The lower half of a toy's four-pole plug: it grips the socket and carries the contacts. Origin on the socket's top under the plug's middle, Z up, mm.

- Socket: studs 4.84 across at X −4, Y ±4; an oval 5 × 12.8 at X 4; all 1.7 high.
- Contacts, 1.8 apart: hairpins of 1.2 × 0.3 strip. The short leg's outer face is at X 6.05; its tail runs at Z 3.3 to 3.6 out to X 9.7, where a core is soldered on. The long leg hangs at X 3.9 and must flex along X. Short legs must not tip.
- Cap, pushed on from above: inside 13.4 square, roof at Z 4.8 but open over X 2.5 to 6.1, Y ±3.6, with a 7.2 wide lead channel to X 11.6. Its side walls have slots from Z 2.8 to 3.8: 3.3 long at X ±4, 1.6 long at X 9.

Children pull the plug off by its cap, with up to 50 N. 30,000 a year.

The pull goes from cap to base to studs, and the contacts must stay out of that path.

PA6 is tough at small barbs and stands the heat of soldering beside it. A two-plate mould, parted just under the barbs at Z 2.8, needs no slides.

Six barbs reach 0.3 mm past the cap's inner walls into its slots. The four at X ±4 are only 2 mm wide in slots of 3.3, so they keep off the cap's stiff corners.

The base is 3.6 mm high and hollow below to 1.9 mm, which clears the 1.7 mm studs. Its 4.8 mm stud holes grip by 0.04 mm.

The strips press into slots 1.12 mm wide. A saddle 0.9 mm thick rises to Z 6.4 in front of the short legs, and the edge of the cap's opening at X 6.1 stands close behind them. The socket's push on the long legs tips the short ones back against that edge, so it takes both to keep them upright. Between X 2.5 and 4.85 the base is open, so the long legs can flex. A tongue runs out under the lead to X 11.6.

The part in CadQuery (millimetres):

```python
"""Plug base."""

import cadquery as cq

PITCH = 8
LEAD_IN = 0.3
STUD = 4.8
GAP = 0.1  # between moulded faces that lie together
SIDES = (1, -1)
OVAL = (12.8, 5)
WINDOW_L = 7.2
WINDOW_X = (2.5, 5.5)
POLES = 4
POLE_PITCH = 1.8
POLE_GROOVE = 1.12
POLE_Y = [(k - (POLES - 1) / 2) * POLE_PITCH for k in range(POLES)]
CONTACT_FACE = 3.9  # where a hairpin's long leg bears on the socket's contact
PLUG_W, PLUG_H, PLUG_WALL, PLUG_BASE_H, PLUG_RECESS = 15.8, 6, 1.2, 3.6, 1.9
NOSE_W, NOSE_END, NOSE_BOTTOM, NOSE_WALL, STUD_NOTCH = 9.2, 11.6, 1.9, 1, 2.6
NOSE_LATCH_X = 9
NOSE_LATCH_W = 1.6
LATCH_Z = 2.8
LATCH_BARB = 0.3
BARB_W = 2
LEAF_T = 0.3
LEAF_R = 0.6
LEAF_FLAT = 0.35
LEAF_END = 9.7
SADDLE_T, SADDLE_TOP = 0.9, 6.4  # saddle and cap hold the hairpin's short leg between them
PLUG_INSIDE = PLUG_W - 2 * PLUG_WALL
CHANNEL_W = NOSE_W - 2 * NOSE_WALL
LEAF_TAIL = PLUG_BASE_H - LEAF_T
LEAF_OUT = CONTACT_FACE + 2 * (LEAF_T + LEAF_R) + LEAF_FLAT  # outer face of the hairpin


def slab(x, y, z):
    """A block between the given limits."""
    x, y, z = sorted(x), sorted(y), sorted(z)
    return cq.Workplane("XY", origin=(x[0], y[0], z[0])).box(x[1] - x[0], y[1] - y[0], z[1] - z[0], centered=False)


width, saddle, window = PLUG_INSIDE - 1.5 * GAP, LEAF_OUT - LEAF_T - SADDLE_T, WINDOW_L / 2 - GAP
channel = (GAP - CHANNEL_W / 2, CHANNEL_W / 2 - GAP)

base = (
    cq.Workplane("XY")
    .rect(width, width)
    .extrude(PLUG_BASE_H)
    .union(slab((0, PLUG_W / 2), channel, (0, PLUG_BASE_H)))
    .union(slab((0, NOSE_END), channel, (NOSE_BOTTOM, PLUG_BASE_H)))
)
for side in SIDES:
    base = base.cut(slab((width / 2, LEAF_END + GAP), (side * POLE_Y[-1], side * CHANNEL_W), (LEAF_TAIL, PLUG_BASE_H)))

for x, length, wall in (
    (-PITCH / 2, BARB_W, PLUG_INSIDE / 2),
    (PITCH / 2, BARB_W, PLUG_INSIDE / 2),
    (NOSE_LATCH_X, NOSE_LATCH_W - 2 * GAP, CHANNEL_W / 2),
):
    for side in SIDES:  # a barb on each side
        root, tip = side * (wall - 2 * GAP), side * (wall + LATCH_BARB)
        points = [(root, LATCH_Z), (tip, LATCH_Z), (tip, LATCH_Z + LEAD_IN), (root, PLUG_BASE_H)]
        base = base.union(cq.Workplane("YZ", origin=(x, 0, 0)).polyline(points).close().extrude(length / 2, both=True))

studs = (
    cq.Workplane("XY")
    .pushPoints([(-PITCH / 2, -PITCH / 2), (-PITCH / 2, PITCH / 2)])
    .circle(STUD / 2)
    .extrude(PLUG_RECESS)
)
notches = (
    cq.Workplane("XY")
    .pushPoints([(-width / 2, side * PITCH / 2) for side in SIDES] + [(-PITCH / 2, side * width / 2) for side in SIDES])
    .rect(STUD_NOTCH, STUD_NOTCH)  # open where a stud comes up to the cap's wall
    .extrude(PLUG_RECESS)
)
oval_recess = cq.Workplane("XY").center(PITCH / 2, 0).rect(OVAL[1] + 4 * GAP, PLUG_W).extrude(PLUG_RECESS)
base = base.cut(studs).cut(notches).cut(oval_recess)

base = (
    base.union(slab((saddle, width / 2), (-NOSE_W / 2, NOSE_W / 2), (PLUG_BASE_H, PLUG_H - PLUG_WALL - GAP)))
    .union(slab((saddle, saddle + SADDLE_T), (-window, window), (PLUG_BASE_H, SADDLE_TOP)))
    .faces(">Z")
    .edges()
    .chamfer(LEAD_IN)
    .cut(slab((WINDOW_X[0], saddle), (-window, window), (0, PLUG_BASE_H)))
)
for y in POLE_Y:
    base = base.cut(
        slab((saddle + SADDLE_T, LEAF_END + GAP), (y - POLE_GROOVE / 2, y + POLE_GROOVE / 2), (LEAF_TAIL, PLUG_H))
    )
base = base.cut(
    slab(
        (PLUG_WALL - width / 2, WINDOW_X[0] - PLUG_WALL),
        (PLUG_WALL - width / 2, width / 2 - PLUG_WALL),
        (LATCH_Z, PLUG_BASE_H),
    )
)

result = base
```
